Design the toothed disc of a robot joint's holding brake. It sits on a 22 mm rotor tip between two bronze washers, 32 mm outside, which turn with the rotor. A disc spring clamps the stack with up to 830 N, and the washers then stand 1.5 mm apart. Once the disc is caught it must slip between them, at about 3.4 N·m.

The catch is a 3 mm pin parallel to the rotor, 22 mm from its axis. The pin is always there and must never touch. When power fails, a collar on it, 9 mm across and 2.5 mm thick, drops into the disc's plane and has to stop it. The rotor may be doing 3,000 rpm. From rest it may turn no more than 70° before it is caught, and the collar needs as wide a gap as possible to fall into. Yearly need: 150.

The disc takes a blow on its teeth and rubs on both faces, so it is hard, flat spring steel, 1.5 mm thick. All its features lie in one outline, which a laser cuts; tumbling takes off the burr.

Six teeth give a pitch of 60°, inside the 70° allowed; five would give 72°. With teeth 5 mm wide, the 9 mm collar has about 24° in which to drop. Eight teeth would leave only 9°.

The body is 34 mm across, 0.5 mm clear of the dropped collar and wider than the 32 mm washers. The teeth reach 40 mm, so they pass the pin with about 0.4 mm to spare yet meet the collar.

At 3.4 N·m a tooth tip sees 170 N. Over its 3 mm height that bends the root to about 82 MPa. The 22.2 mm bore is plain and round, so the star can slip.

CAD program (CadQuery, mm):

```python
"""Large brake star. Its teeth clear the catch's pin, and meet the collar."""

import cadquery as cq

TAIL_TIP = 22  # of the rotor shaft, under the brake
TAIL_CATCH = 22  # radius at which the solenoid stands
STAR_T = 1.5
STAR_TEETH = 6
CATCH_ANGLE = 120
CATCH_D = 3
CATCH_COLLAR = (9, 2.5)

tip = TAIL_CATCH - CATCH_D / 2 - 0.5
tooth = (
    cq.Workplane("XY")
    .center(tip / 2, 0)
    .rect(tip, 5)
    .extrude(STAR_T)
    .edges("|Z")
    .fillet(0.5)
)

star = cq.Workplane("XY").circle(TAIL_CATCH - CATCH_COLLAR[0] / 2 - 0.5).extrude(STAR_T)
for i in range(STAR_TEETH):
    angle = CATCH_ANGLE + (2 * i + 1) * 180 / STAR_TEETH
    star = star.union(tooth.rotate((0, 0, 0), (0, 0, 1), angle))

bore = cq.Workplane("XY").circle(TAIL_TIP / 2 + 0.1).extrude(STAR_T)
result = star.cut(bore)
```
